Rotor shaft for a 400 W servo motor, 20,000 a year. Positions in mm from the mounting face, rearward positive.

- Output: 14 h6, from -30, with a 5 x 5 x 20 key at its end, 3 deep.
- Front bearing 15 x 35 x 11 at 3.5 to 14.5, fitted from the front and held by a 1 mm circlip.
- Magnets, 20.1 inside diameter, bonded on at 21 to 75.6.
- Brake hub, bore 14, pressed on from the rear at 91.4 to 99.9, with a 3 x 3 x 8 key, 1.8 deep.
- Rear bearing 12 x 28 x 8 at 125.5 to 133.5, also with a circlip.
- Encoder hub, bore 8, 8.5 long, against a shim whose front is at 140.
- Loads: 245 N sideways at -25, 74 N along the shaft, 3.82 N m peak; up to 5000 rpm.

Parts come on from both ends, so the diameters fall away from a 21 mm collar between front bearing and magnets. The collar stops both. Behind the magnets, shoulders at 17, 13.9 and 12 mm stop brake hub, rear bearing and encoder shim.

I turn it from C45 bar and grind the seats between centres, since bearings, magnets and encoder must run true to each other. Bearing seats are 0.01 mm over their bores. The hub's seat is 14.02, and the 13.9 land behind it lets the hub slide up freely before it is pressed.

The side load bends the shaft most at the front bearing: 245 N x 34 mm on 15 mm is about 25 MPa, as in the circlip groove, far below what C45 carries. Peak torque puts 546 N on the output key, about 12 MPa on the keyway's side.

The output keyway runs out at the shaft's end. The stub for the encoder is 7.99 mm and ends at 149.

The part in build123d (millimetres):

```python
"""Shaft."""

import math
from build123d import *

COVER_Z = 132
LEAD_IN = 0.5
PILOT_H = 3
OUTPUT_D, OUTPUT_L = 14, 30
KEY_W, KEY_L, KEY_SEAT = 5, 20, 3
KEY_GRIP = 0.02  # keyways P9
CENTRE_HOLE = 2.5
CENTRE_DEPTH = CENTRE_HOLE / 2 / math.tan(math.radians(30))
FRONT_BEARING_ID = 15
FRONT_BEARING_W = 11
BEARING_GRIP = 0.01  # seats k6
BORE_CLIP_Z = 2
BORE_CLIP_T = 1.5
SHAFT_CLIP_T, CLIP_PLAY = 1, 0.1  # each groove's play lies under its bearing
FRONT_CLIP_D, REAR_CLIP_D = 14.3, 11.5
FRONT_BEARING_Z = BORE_CLIP_Z + BORE_CLIP_T
SHOULDER_Z = FRONT_BEARING_Z + FRONT_BEARING_W
STACK_Z = 21
STACK_L = 54.6
CORE_D, COLLAR_D, NECK_D = 20, 21, 17
BRAKE_Z = 104.5
AIR_GAP = 0.12
ARMATURE_T = 3.8
HUB_BORE, HUB_L, HUB_GRIP, HUB_GAP = 14, 8.5, 0.02, 0.7
HUB_KEY_W, HUB_KEY_L, HUB_KEY_SEAT = 3, 8, 1.8
ARMATURE_Z = BRAKE_Z - AIR_GAP - ARMATURE_T
HUB_Z = ARMATURE_Z - HUB_GAP - HUB_L
HUB_KEY_Z = HUB_Z + HUB_L / 2
REAR_BEARING_ID = 12
REAR_BEARING_W = 8
WAVE_WASHERS = 3
WAVE_T = 0.3
WAVE_H = 1.2
TAIL_D, BASE_RECESS = 13.9, 3.3
WAVE_Z = COVER_Z + BASE_RECESS - WAVE_H - (WAVE_WASHERS - 1) * WAVE_T
REAR_BEARING_Z = WAVE_Z - REAR_BEARING_W
CHIP_H, READ_GAP = 0.9, 0.4
SHIM_T = 0.3
STUB_D, STUB_END, STUB_PLAY = 8, 149, 0.01
BASE_T = 5
DAIS_H = 1.5
DETECTOR_T = 1
NOSE_PROUD = 0.5
DETECTOR_Z = COVER_Z + BASE_T + DAIS_H
CODE_Z = DETECTOR_Z + DETECTOR_T + CHIP_H + READ_GAP
DISC_HUB_Z = CODE_Z - NOSE_PROUD
STUB_Z = DISC_HUB_Z - SHIM_T
ON_TOP = Plane((0, 0, 0), x_dir=(0, 0, 1), z_dir=(0, 1, 0))  # x to the rear, z up


def section(profile):
    """Half a section through the axis, to be revolved."""
    with BuildSketch(Plane.XZ) as half:
        Polygon(*[(p[0] / 2, p[1]) for p in profile], align=None)
        for d, z, radius in (p for p in profile if len(p) == 3):
            fillet(half.vertices().sort_by_distance((d / 2, z, 0))[0], radius)
    return half.sketch


def shaft_step(d, z, way, edge=0.3):
    """The chamfered start of a diameter at z; it runs on that way."""
    return [(d - 2 * edge, z), (d, z + way * edge)][::way]


SHAFT_SEATS = [(OUTPUT_D, -OUTPUT_L, -PILOT_H), (FRONT_BEARING_ID + BEARING_GRIP, -PILOT_H, SHOULDER_Z), (COLLAR_D, SHOULDER_Z, STACK_Z),
               (CORE_D, STACK_Z, STACK_Z + STACK_L), (NECK_D, STACK_Z + STACK_L, HUB_Z), (HUB_BORE + HUB_GRIP, HUB_Z, HUB_Z + HUB_L + 0.5),
               (TAIL_D, HUB_Z + HUB_L + 0.5, REAR_BEARING_Z), (REAR_BEARING_ID + BEARING_GRIP, REAR_BEARING_Z, STUB_Z), (STUB_D - STUB_PLAY, STUB_Z, STUB_END)]
LANDS = (COLLAR_D, NECK_D, TAIL_D)  # these carry nothing, and their ends stop the parts
SHAFT_GROOVES = [(FRONT_CLIP_D, FRONT_BEARING_Z - SHAFT_CLIP_T), (REAR_CLIP_D, WAVE_Z - CLIP_PLAY)]


def shaft_profile(seats=SHAFT_SEATS):
    """Each seat has a lead-in on the side from which its part comes."""
    points, sizes = [], [0, *[d for d, _, _ in seats], 0]
    for before, (d, start, end), after in zip(sizes, seats, sizes[2:]):
        edges = [min(LEAD_IN if other == 0 else 0.1 if d in LANDS else 0.3, (d - other) / 2) for other in (before, after)]
        points += shaft_step(d, start, 1, edges[0]) if before < d else [(d, start)]
        points += shaft_step(d, end, -1, edges[1]) if after < d else [(d, end)]
    return [p for p, q in zip(points, points[1:] + [(0, 0)]) if math.dist(p, q) > 1e-6]


with BuildPart() as shaft:
    revolve(section([(0, -OUTPUT_L + CENTRE_DEPTH), (CENTRE_HOLE, -OUTPUT_L), *shaft_profile(), (CENTRE_HOLE, STUB_END), (0, STUB_END - CENTRE_DEPTH)]))
    for d, z in SHAFT_GROOVES:
        revolve(section([(d, z), (COLLAR_D, z), (COLLAR_D, z + SHAFT_CLIP_T + CLIP_PLAY), (d, z + SHAFT_CLIP_T + CLIP_PLAY)]), mode=Mode.SUBTRACT)
    with BuildSketch(ON_TOP.offset(OUTPUT_D / 2 - KEY_SEAT)):
        with Locations((-OUTPUT_L, 0)):
            SlotOverall(2 * KEY_L, KEY_W - KEY_GRIP)
    extrude(amount=KEY_W, mode=Mode.SUBTRACT)
    with BuildSketch(ON_TOP.offset(HUB_BORE / 2 - HUB_KEY_SEAT)):
        with Locations((HUB_KEY_Z, 0)):
            SlotOverall(HUB_KEY_L, HUB_KEY_W - KEY_GRIP)
    extrude(amount=HUB_KEY_W, mode=Mode.SUBTRACT)

result = shaft.part
```
